- Joins a cart's removable nose to its frame. Its screws must be reached from the cart's sides.
- Datum: y inward from the nose's front face, z up from the wheel plane.
- The nose is a bent 3 mm steel sheet. Its front is upright up to z 91, then slopes back and up at 25°. The part is fixed for good inside it, near each side.
- Frame side plates stand just outside the part, with a thin shim between. M8 screws pass through them at (17, 42) and (45, 42).
- Load: a bump of 1.9 kN on a buffer at one corner of the nose, at z 74 and 81 mm outboard of the nearer part. A nose's two parts stand 709 mm apart. Stays on the frame back the corner.
- Room: a wall at y 75, a floor at z 25, and 15 mm in thickness.
- 1,200 a year, four per cart.

The part has to be a thread for two screws and a long weld seam for the sheet, so a flat plate does both. It is 8 mm S235, the same steel as a plain bent sheet would be, and easy to weld to it. Eight millimetres gives an M8 thread more than six pitches, so no loose nuts are needed inside a closed nose. The stays are there to take the bump. Without them the nearer part would take 1.9 × (1 + 81/709) = 2.1 kN, or 1.06 kN for each of its two screws. The bump acts 32 mm above the screws, which stand 28 mm apart, and that adds 2.1 × 32/28 = 2.4 kN up on one and down on the other. Together that is about 2.6 kN a screw, and an M8 of grade 8.8 yields in shear only at about 12 kN.

The outline is laser-cut to follow the sheet's inside: upright at y 3, then up the 25° slope from about z 89 to 114. Both edges can be welded, and they hold the bend to its angle. The welds go on the inner face only: outside, the frame's side plate stands 1.7 mm off and comes within 1 mm of the sheet, so a 3 mm fillet would foul it. The corner at the bend has a radius of 5, to clear the inside of the sheet's own bend.

It ends at y 56, which leaves 11 mm behind the second screw's centre and 19 mm to the wall. The lower edge is at z 30, 5 mm above the floor.

CAD program (CadQuery, mm):

```python
"""Cheek, drawn flat: x here is the brief's y, y here is the brief's z, and the thickness runs along z."""

import math
import cadquery as cq

WALL_Y = 547
NOSE_Y = 622
FRAME_T = 3
FRAME_TOP = 126
SLOPE = 25
NOSE_L = NOSE_Y - WALL_Y
FALL = math.tan(math.radians(SLOPE))
BROW_Z = FRAME_TOP - NOSE_L * FALL
CHEEK_T, CHEEK_L, CHEEK_BOTTOM, CHEEK_SCREWS = 8, 56, 30, [(17, 42), (45, 42)]


def under_slope(y):
    """The height of the sloping sheet's underside, y behind the nose's front face."""
    return BROW_Z + y * FALL - FRAME_T / math.cos(math.radians(SLOPE))


result = (
    cq.Workplane("XY")
    .polyline([
        (FRAME_T, CHEEK_BOTTOM),
        (CHEEK_L, CHEEK_BOTTOM),
        (CHEEK_L, under_slope(CHEEK_L)),
        (FRAME_T, under_slope(FRAME_T)),
    ])
    .close()
    .extrude(CHEEK_T)
    .edges("|Z").edges(">X").edges("<Y").fillet(4)
    .edges("|Z").edges("<X").edges(">Y").fillet(5)
    .faces(">Z").workplane(origin=(0, 0, 0))
    .pushPoints(CHEEK_SCREWS)
    .hole(8)
)
```
